A crane-like boom turns on a slew drive above a vehicle's frame. The pedestal joins the drive's seat to that frame.

Interfaces, as heights above ground on the slew axis:
- a horizontal frame plate whose top is at 740 mm, with a 100 mm drain hole on the axis;
- a 25 mm deck plate from 1,005 to 1,030 mm, which may be cut out to suit;
- the underside of the drive's seat ring at 1,170 mm. The ring is 700 mm across, with M24 screws on a 500 mm circle.

The boom tilts the seat with up to 410 kN m, in any direction it slews to. A bundle of hoses and cables, 75 mm across, must enter at 860 mm, from 45° to one side of straight behind, and rise through the middle. The place is wet and gritty. We need 40 a year.

A moment that can come from any side suits a round tube. This one is S355, 570 mm outside with a 20 mm wall, and 430 mm long. Structural tube comes in 559 and 610 mm, but not in 570, so it is rolled from plate and its seam is welded through the whole thickness. Its 530 mm bore lies just outside the M24 screws, so the wall stands close to where they pull.

The tube runs through the deck and stands on the lower plate. The two plates, about 0.29 m apart, then take the moment as a couple, each in its own plane: 410 / 0.29 = 1,400 kN. A tube that ended on the deck would bend that 25 mm plate instead.

Above the deck the bending stress is 410 / 4.59 = 89 N/mm². The only opening is an 80 mm hole for the hoses, 120 mm above the foot. There the moment has fallen to about half, but between the plates the tube also carries the couple's 1,400 kN as shear. In its section of 34,600 mm² this peaks at 2 × 1,400,000 / 34,600 = 81 N/mm², and a round hole raises it about fourfold at its edge, to 324 N/mm². S355 of this thickness yields at 345, so the hole bears the full load without reinforcement, but with little in hand at its edge. How many such loads the edge stands before it cracks is still to be worked out from the boom's duty.

The hoses pass the hole's edges with only 2.5 mm to spare, and the wall's highest stress is there. Sharp edges could start a crack or cut a hose, so both are rounded to 3 mm, and ground smooth before the tube is fitted.

The model, in FreeCAD:

```python
"""Pedestal. Deck and lower plate take the boom's moment as a couple, each in its own plane, and pass it to the frame's sides.

The model's z = 0 is the tube's foot, 740 above ground; x runs rearward from the slew axis."""

import math
import FreeCAD as App
import Part
from FreeCAD import Vector

SEAT_Z = 710
SEAT_T = 30
CENTRE_SEAT = 1200
SEAT_PLATE = 30
PEDESTAL_D = 570
PEDESTAL_FOOT = SEAT_Z + SEAT_T
HOSE_LANE, PEDESTAL_WAY, PEDESTAL_WAY_D = (350, 860), -45, 80  # the hoses under the deck: distance to the side, and height above ground; their hole: angle from straight behind, and diameter
PLATE = 20
PEDESTAL_WAY_R = 3  # rounds both edges of the hoses' hole, so that they neither start a crack nor cut a hose


def polar(r, angle):
    return r * math.cos(math.radians(angle)), r * math.sin(math.radians(angle))


def round_bar(d, way, length, start):
    return Part.makeCylinder(d / 2, length, start, way)


PEDESTAL_MOUTH = Vector(*polar(PEDESTAL_D / 2, PEDESTAL_WAY), HOSE_LANE[1] - PEDESTAL_FOOT)
PEDESTAL_INWARD = Vector(*polar(-1, PEDESTAL_WAY), 0)

height = CENTRE_SEAT - SEAT_PLATE - PEDESTAL_FOOT
tube = Part.makeCylinder(PEDESTAL_D / 2, height).cut(Part.makeCylinder(PEDESTAL_D / 2 - PLATE, height))
tube = tube.cut(round_bar(PEDESTAL_WAY_D, PEDESTAL_INWARD, 3 * PLATE, PEDESTAL_MOUTH - PEDESTAL_INWARD * PLATE))  # hose way, cut from clear outside the wall
way_edges = [e for e in tube.Edges if not isinstance(e.Curve, (Part.Line, Part.Circle))]  # only the hole's two edges are neither straight nor circular
tube = tube.makeFillet(PEDESTAL_WAY_R, way_edges)

result = tube
Part.show(result)
```
